Wire wound on a motor's steel teeth must not touch the core where it turns round the end. This part prevents that at both ends of the stator, so 24,000 are needed a year. Datum: the core's end face and axis, in mm.
- Twelve teeth, 11 wide, from radius 44.5 to 53.5; three holes 2.6 across at radius 56.5, in line with teeth and 120° apart.
- Slot paper, 0.25 thick, stands 2.5 out of the core and must be lapped.
- Each tooth gets 40 turns of 0.95 wire, pulled tight by a winding needle; the coils must not slide into the bore or outward.
- At the rear, a ring board, 64 to 110 across, rests on it through 0.25 paper, no more than 13 above the core.
- Rotor radius 42.3; housing radius 58.4.
- Winding heat up to 130 °C, then varnish and soldering nearby.

Thin walls, heat and soldering point to PPS with 40 % glass, injection-moulded in one piece for all twelve teeth. The same moulding fits both ends, so one mould makes all 24,000.

Each tooth gets a saddle as wide as the tooth and 4 high: 2.5 to match the paper's cuff and 1.5 for a rounded top, so the wire does not bend over a sharp edge. An inner cheek 1.5 thick keeps the coil out of the bore. It begins at radius 43, which clears the rotor by 0.7. A twelve-sided wall holds the coils from outside.

Cheeks and wall are both 12 high, so the board lies flat on them. They have 0.6° of draft. Three pegs, 2.4 across and tapering over 2 mm, find the core's holes. The rim ends at radius 58, inside the housing.

The model, in build123d:

```python
"""End insulator. A saddle and an inner cheek on each tooth, and a wall round them that carries the connection board."""

from build123d import *

TEETH = 12
TOOTH_W = 11
TOOTH_TIP = 44.5
TOOTH_ROOT = 53.5
HALF_SLOT = 180 / TEETH
PEGS, PEG_R, PEG_HOLE = 3, 56.5, 2.6
LINER_CUFF = 2.5
SADDLE_H, CHEEK_T, CHEEK_H, CHEEK_DRAFT, INSULATOR_R = LINER_CUFF + 1.5, 1.5, 12, 0.6, 58
FROM_FRONT = Rot(180, 0, 0)
ON_FLOOR = (Align.CENTER, Align.CENTER, Align.MIN)


def outline(points, plane=Plane.XY):
    """A polygon; a third number rounds that corner."""
    area = sum(a[0] * b[1] - b[0] * a[1] for a, b in zip(points, points[1:] + points[:1]))
    with BuildSketch(plane) as sketch:
        Polygon(*[p[:2] for p in (points if area > 0 else points[::-1])], align=None)
        for x, y, *radius in points:
            if radius:
                fillet(sketch.vertices().sort_by_distance((x, y, 0))[0], radius[0])
    return sketch.sketch


half, corner = TOOTH_W / 2, SADDLE_H - LINER_CUFF
cheek = [(TOOTH_TIP, half), (TOOTH_TIP - CHEEK_T, half + 3.5), (TOOTH_TIP - 4, half + 3.5)]
saddle = outline([(-half, 0), (half, 0), (half, SADDLE_H, corner), (-half, SADDLE_H, corner)], Plane.YZ.offset(TOOTH_TIP - 0.5))
with BuildPart() as insulator:
    with BuildSketch():
        Circle(INSULATOR_R)
        RegularPolygon(TOOTH_ROOT + 0.5, TEETH, major_radius=False, rotation=HALF_SLOT, mode=Mode.SUBTRACT)
    extrude(amount=CHEEK_T)
    with BuildSketch():
        RegularPolygon(TOOTH_ROOT + CHEEK_T, TEETH, major_radius=False, rotation=HALF_SLOT)
    extrude(amount=CHEEK_H, taper=CHEEK_DRAFT)
    with BuildSketch():
        RegularPolygon(TOOTH_ROOT, TEETH, major_radius=False, rotation=HALF_SLOT)
    extrude(amount=CHEEK_H, taper=-CHEEK_DRAFT, mode=Mode.SUBTRACT)
    with BuildSketch():
        with PolarLocations(0, TEETH):
            add(outline(cheek + [(x, -y) for x, y in cheek[::-1]]))
        Circle(TOOTH_TIP - CHEEK_T, mode=Mode.SUBTRACT)
    extrude(amount=CHEEK_H, taper=CHEEK_DRAFT)
    for k in range(TEETH):
        extrude(saddle.rotate(Axis.Z, k * 360 / TEETH), amount=TOOTH_ROOT - TOOTH_TIP + 1)
    with PolarLocations(PEG_R, PEGS):
        with Locations(FROM_FRONT):
            Cone(PEG_HOLE / 2 - 0.1, PEG_HOLE / 2 - 0.2, 2, align=ON_FLOOR)

result = insulator.part
```
